- Closes the control cabinet of a welding machine against dust and spatter, and carries a hand pendant of about 2 kg in a welded-on holder.
- Datum: the middle of the cabinet's mouth, which is 400 mm wide and 440 mm high outside.
- Sealing land: flat lips round the mouth, under a sponge strip 20 mm wide and 3 mm thick, squeezed to 2 mm. The strip's middle runs 15 mm inside the cabinet's outside.
- M5 threads in those lips: 160 mm to each side at 205 mm above and below the middle, and 185 mm to each side at mid-height.
- Inside: one M6 press-in earth stud, clear of the holder, which covers the left at mid-height as seen from outside.
- It is taken off for every electrical service.
- Quantity: 40 a year.

A flat sheet would bow between the screws and let the gasket leak. I fold a rim on all four sides, which stiffens 1.5 mm DC01 enough to press the strip evenly. Laser and press brake make it without tooling of its own.

The lid measures 406 × 446 mm outside, so the rim passes the cabinet with 1.5 mm all round. The rim is 14 mm deep and reaches 10.5 mm past the mouth. It keeps spatter off the sponge and centres the lid while the screws go in. Its corners stay open, because the gasket inside does the sealing.

Six 5.5 mm holes follow the cabinet's threads and pass through the middle of the strip. A 6 mm hole at the lower right takes the earth stud, away from the pendant's holder.

The part in FreeCAD (millimetres):

```python
"""Cabinet lid. Origin in the middle of its outer face, 3.5 mm outside the cabinet's mouth; z points into the cabinet and, as seen from outside, x runs to the right and y down."""

import math

import FreeCAD as App
import Part
from FreeCAD import Vector

CLEAR = {4: 4.5, 5: 5.5, 6: 6.6, 8: 9, 10: 11, 12: 13.5}
SHEET_T = 1.5
CABINET_W = 400
CABINET_H = 440
GASKET_AT = 15
LID_W, LID_H, LID_RIM = CABINET_W + 6, CABINET_H + 6, 14
LID_FOLDS = {"top": (LID_RIM, LID_W - 2 * SHEET_T - 0.5), "bottom": (LID_RIM, LID_W - 2 * SHEET_T - 0.5),
             "left": (LID_RIM, LID_H - 2 * SHEET_T - 0.5), "right": (LID_RIM, LID_H - 2 * SHEET_T - 0.5)}
END_LIP_SCREWS = [(x, side * (CABINET_H / 2 - GASKET_AT)) for x in (-160, 160) for side in (-1, 1)]
LID_SCREWS = [*END_LIP_SCREWS, *[(side * (CABINET_W / 2 - GASKET_AT), 0) for side in (-1, 1)]]
LID_EARTH_AT = (110, 150)
SIDE_ANGLE = {"right": 0, "top": 90, "left": 180, "bottom": 270}


def flat_base(width, height, t, folds):
    """Left, bottom, right and top of what stays flat between the bends."""
    return [sign * (size / 2 - 2 * t * (side in folds)) for side, sign, size in (("left", -1, width), ("bottom", -1, height), ("right", 1, width), ("top", 1, height))]


def bend_span(width, height, t, folds, side):
    """Where that side's bend begins and ends, along the side."""
    left, bottom, right, top = flat_base(width, height, t, folds)
    start, end = {"right": (bottom, top), "top": (-right, -left), "left": (-top, -bottom), "bottom": (left, right)}[side]
    return max(start, -folds[side][1] / 2), min(end, folds[side][1] / 2)


def folded(width, height, t, folds):
    """Sheet on z = 0 with walls folded up, inside radius t. folds: side: (depth, length)."""
    left, bottom, right, top = flat_base(width, height, t, folds)
    base = Part.makeBox(right - left, top - bottom, t, Vector(left, bottom, 0))
    walls = []
    for side, (depth, length) in folds.items():
        edge = (width if side in ("left", "right") else height) / 2
        across = App.Placement(Vector(0, 0, 0), App.Rotation(Vector(0, 0, 1), SIDE_ANGLE[side]))
        start, end = bend_span(width, height, t, folds, side)

        centre = Vector(edge - 2 * t, start, 2 * t)
        diagonal = Vector(math.sqrt(0.5), 0, -math.sqrt(0.5))
        outer_foot = centre + Vector(0, 0, -2 * t)
        outer_head = centre + Vector(2 * t, 0, 0)
        inner_head = centre + Vector(t, 0, 0)
        inner_foot = centre + Vector(0, 0, -t)
        profile = Part.Wire([
            Part.Arc(outer_foot, centre + diagonal * (2 * t), outer_head).toShape(),
            Part.LineSegment(outer_head, inner_head).toShape(),
            Part.Arc(inner_head, centre + diagonal * t, inner_foot).toShape(),
            Part.LineSegment(inner_foot, outer_foot).toShape(),
        ])
        bend = Part.Face(profile).extrude(Vector(0, end - start, 0))
        wall = Part.makeBox(t, length, depth - 2 * t, Vector(edge - t, -length / 2, 2 * t))
        walls += [shape.transformed(across.toMatrix()) for shape in (bend, wall)]
    return base.multiFuse(walls).removeSplitter()


def hole(at, radius):
    """Cutter through the sheet."""
    return Part.makeCylinder(radius, SHEET_T + 2, Vector(*at, -1))


lid = folded(LID_W, LID_H, SHEET_T, LID_FOLDS)
holes = [hole(at, CLEAR[5] / 2) for at in LID_SCREWS]
holes.append(hole(LID_EARTH_AT, 6 / 2))

result = lid.cut(holes)
Part.show(result)
```
